The turntable of a small tracked carrier sits on a thick plate on top of the hull. This part ties one long edge of that plate to the hull's side, and must let the plate be taken off for battery changes.

Datum: x from the slewing axis, y from the centre plane, z from the ground.

- Plate: underside at z 328, from x -238 to 208, edge at y 208.
- Hull side: outer face at y 198, with M10 threads at x -220 and 194, z 312.
- An off-centre payload lifts the plate with up to 6.4 kN at one thread.
- Lids end at x -242 and begin again at x 212.
- Below z 300 a moving rubber track comes as near as y 206.5.
- Wet, gritty surroundings.
- 300 a year, for left and right.

The gap between hull and track decides this part. From 198 to 206.5 there is 8.5 mm, so a 5 mm plate with 0.2 play to the hull leaves 3.3 to the track. I laser-cut it from S355, weld it under the turntable plate and coat the two together. The plate's edge overhangs it by 4.8, which leaves a ledge for the weld.

It runs from x -238 to 210 and so stays clear of both lids. Two 11 mm holes take M10 screws, whose heads lie above the track.

Under uplift each screw bears on the lower side of its hole: 6,400 / (10 x 5) = 128 MPa. The plate reaches down to z 276, 36 below the holes' centres, so they can't tear out. The outline is symmetrical through its thickness, so one cut part serves left and right.

The part in CadQuery (millimetres):

```python
"""Seat skirt, drawn flat: x from the slewing axis, y is the height above the ground, z the thickness."""

import cadquery as cq

HULL_TOP = 328
SEAT_FRONT = -238
SEAT_REAR = 208
SKIRT_T = 5
SKIRT_Z = 276
SKIRT_SCREW_XS, SKIRT_SCREW_Z = (-220, 194), 312
CLEAR = {3: 3.4, 4: 4.5, 5: 5.5, 6: 6.6, 8: 9, 10: 11, 12: 13.5, 16: 17, 20: 21}

skirt = (
    cq.Workplane("XY")
    .moveTo(SEAT_FRONT, SKIRT_Z)
    .lineTo(SEAT_REAR + 2, SKIRT_Z)
    .lineTo(SEAT_REAR + 2, HULL_TOP)
    .lineTo(SEAT_FRONT, HULL_TOP)
    .close()
    .extrude(SKIRT_T)
    .edges("|Z and <Y")
    .fillet(5)
)

screw_holes = (
    cq.Workplane("XY")
    .pushPoints([(x, SKIRT_SCREW_Z) for x in SKIRT_SCREW_XS])
    .circle(CLEAR[10] / 2)
    .extrude(SKIRT_T)
)

result = skirt.cut(screw_holes)
```
